Pairs of side rollers keep a forklift's carriage from tilting in its mast. This part sits in a steel plate, carries the pair's common pin, and lets a fitter set the rollers' distance from the rail.

- Plate: 25 mm thick, with 37 mm of steel around the seat's centre. Leave at least 10 mm of it around the seat.
- Pin: 35 mm, a sliding fit, with one roller on each side of the plate.
- The rollers' inner rings must clamp on this part, not on the plate.
- Setting range: at least 1.5 mm either way, to bring the rollers 0.4 mm from the rail.
- Side thrust: up to 38 kN on the pair, which mustn't turn the part out of its setting.
- 600 a year.

The thrust tries to turn the bush with a lever equal to its eccentricity, while friction in the seat resists at the seat's radius. I therefore want a small throw in a large bush. A 2 mm throw in a 50 mm bush needs a friction coefficient of only 2 / 25 = 0.08 to hold itself. A set screw through the plate then locks it against shaking. The throw gives 2 mm of setting either way, and the plate keeps 12 mm around the seat.

With the 35 mm bore off centre, the wall is 5.5 mm at its thinnest. The pin presses on the bore with 38,000 / (35 × 25.6) = 42 MPa, easy for C45.

The bush is 25.6 mm long, so it stands 0.3 mm proud of the plate on each side and the rollers clamp on it alone. One end is chamfered to lead it into the seat.

The fitter turns the bush by the M8 screw in the pin's end, with both rollers on. Tightened to 20 N m, the screw clamps pin, inner rings and bush together with about 20 / (0.2 × 0.008) = 12,500 N. At a friction coefficient of 0.1 and a mean radius of 21 mm, they slip on each other only at 0.1 × 12,500 × 0.021 = 26 N m. With the set screw loose and no thrust on the rollers, the seat carries only some 30 N of weight, and the bush turns at about 30 × (0.15 × 0.025 + 0.002) = 0.2 N m. A key in the tight screw, turned clockwise, therefore turns them all as one until the rollers stand 0.4 mm from the rail.

It is turned from bar, and the bore is then machined off centre.

CAD program (CadQuery, mm):

```python
"""Eccentric bush. It is turned to bring its rollers 0.4 from the rail's web, and locked by a set screw"""

import cadquery as cq

SIDE_ROLLER = (35, 80, 29)
CROSS_T = 25
ECCENTRIC = 2
ECCENTRIC_D = 50
ECCENTRIC_L = CROSS_T + 0.6

r = (ECCENTRIC_D - 0.03) / 2
result = (
    cq.Workplane("XY")
    .cylinder(ECCENTRIC_L, r)
    .faces(">Z")
    .edges()
    .chamfer(1)
    .faces(">Z")
    .workplane(origin=(ECCENTRIC, 0, 0))
    .hole(SIDE_ROLLER[0])
)
```
